A blood analyzer sorts cells by shining a laser through a flow cell. This part holds the optics in line.

Positions (across, along) in mm from the flow cell's axis:
- Flow cell: 12 mm pilot, 3 mm long; M3 at (0, ±12).
- Laser and two detectors stand on posts at (0, -32), (0, 36) and (-22, 0). Each has two M3 screws from below and two 3 x 8 mm dowels, on opposite corners of a 16 x 8 rectangle, long side facing the cell.
- Four rubber mounts, M3, at -36 and 20 across, ±65 along.
- A light cover, held by one M3 screw in each end, 10 across.
- Two cable and tube plates, two M3 each: (21.5, ±11.5), and (-27.5, -68.2) with (-4.5, -68.2).
- Drips must fall in a tray below, which spans -46 to 30 across and ±79 along.

The parts weigh under 5 N together. Build rate: 1,000 a year.

The optics must keep their aim when a post is taken off and put back, so each stands on two dowels and the screws only clamp. The dowel holes are 2.99 mm, a press fit. The upright holes are made in one set-up, so their spacing doesn't depend on re-clamping.

The plate is 72 x 150 mm, inside the tray on every side. At 8 mm thick, it takes the M3 threads for the cover in its end faces with 2.5 mm of metal above and below. It is also stiff: 5 N in the middle of the 130 mm between mounts bends it by 5 × 130³ / (48 × 69,000 × 3,072), about 0.001 mm.

A chamfered 12 mm bore centres the flow cell.

It is milled from 6061-T6, with both faces cut flat so that posts and cell stand square. Black anodising keeps stray reflections down.

The part in FreeCAD (millimetres):

```python
"""Optical base. The origin is the middle of its underside; x runs across, y along, and the flow cell's axis stands at x = 8, y = 0."""

import FreeCAD as App
import Part
from FreeCAD import Vector

SEAM = 0.3
BENCH = (72, 150, 8)
CELL_WAY = 12
DOWEL = (3, 8)
GLAND_PLATE = (30, 10, 35)
GLAND_PLATE_X = -8
CLEAR = {2: 2.4, 2.5: 2.9, 3: 3.4, 4: 4.5}
LEAD_IN = 0.5


def about(middle, size):
    return middle - size / 2, middle + size / 2


def grid(first, second):
    return [(a, b) for a in first for b in second]


def at(x, y, turn=0):
    """A place on top of the bench, turned about z."""
    return App.Placement(Vector(x, y, BENCH[2]), App.Rotation(Vector(0, 0, 1), turn))


def holes(places, d):
    """Holes right through the bench."""
    return [Part.makeCylinder(d / 2, BENCH[2] + 2, Vector(p.x, p.y, -1)) for p in places]


def bores(places, d, depth):
    """Holes that go only down from their places."""
    return [Part.makeCylinder(d / 2, depth, point, down) for point, down in places]


def lead_in(places, d):
    """Chamfers the mouths of bores."""
    return [Part.makeCone(d / 2 - LEAD_IN, d / 2 + LEAD_IN, 2 * LEAD_IN, p - Vector(0, 0, 2 * LEAD_IN)) for p in places]


def on(place, points):
    """Places on a piece that stands at place."""
    return [place.multVec(Vector(x, y, 0)) for x, y in points]


BENCH_POINTS = grid(about(0, BENCH[0] - 16), about(0, BENCH[1] - 20))
OPTIC_POSTS = [at(8, -32), at(8, 36, 180), at(-14, 0, -90)]
POST_POINTS, POST_DOWELS = [(-8, -4), (8, 4)], [(-8, 4), (8, -4)]
CELL_AT = at(8, 0)
CELL_POINTS = [(0, -12), (0, 12)]
HOOD_SCREWS = [(Vector(18, s * BENCH[1] / 2, BENCH[2] / 2), Vector(0, -s, 0)) for s in (-1, 1)]
GLAND_PLATES = [at(BENCH[0] / 2, 0), at(GLAND_PLATE_X, SEAM - BENCH[1] / 2, -90)]  # for the tubes, and for the leads
GLAND_PLATE_POINTS = grid([3.5 - GLAND_PLATE[1]], about(0, GLAND_PLATE[0] - 7))

base = Part.makeBox(*BENCH, Vector(-BENCH[0] / 2, -BENCH[1] / 2, 0))
cuts = holes(on(App.Placement(), BENCH_POINTS) + [hole for post in OPTIC_POSTS for hole in on(post, POST_POINTS)], CLEAR[3])
cuts += holes(on(CELL_AT, CELL_POINTS), 3)
cuts += holes([CELL_AT.Base], CELL_WAY)
cuts += lead_in([CELL_AT.Base], CELL_WAY)
cuts += holes([hole for post in OPTIC_POSTS for hole in on(post, POST_DOWELS)], DOWEL[0] - 0.01)
cuts += bores(HOOD_SCREWS, 3, 7)
cuts += holes([hole for plate in GLAND_PLATES for hole in on(plate, GLAND_PLATE_POINTS)], 3)

result = base.cut(cuts).removeSplitter()
Part.show(result)
```
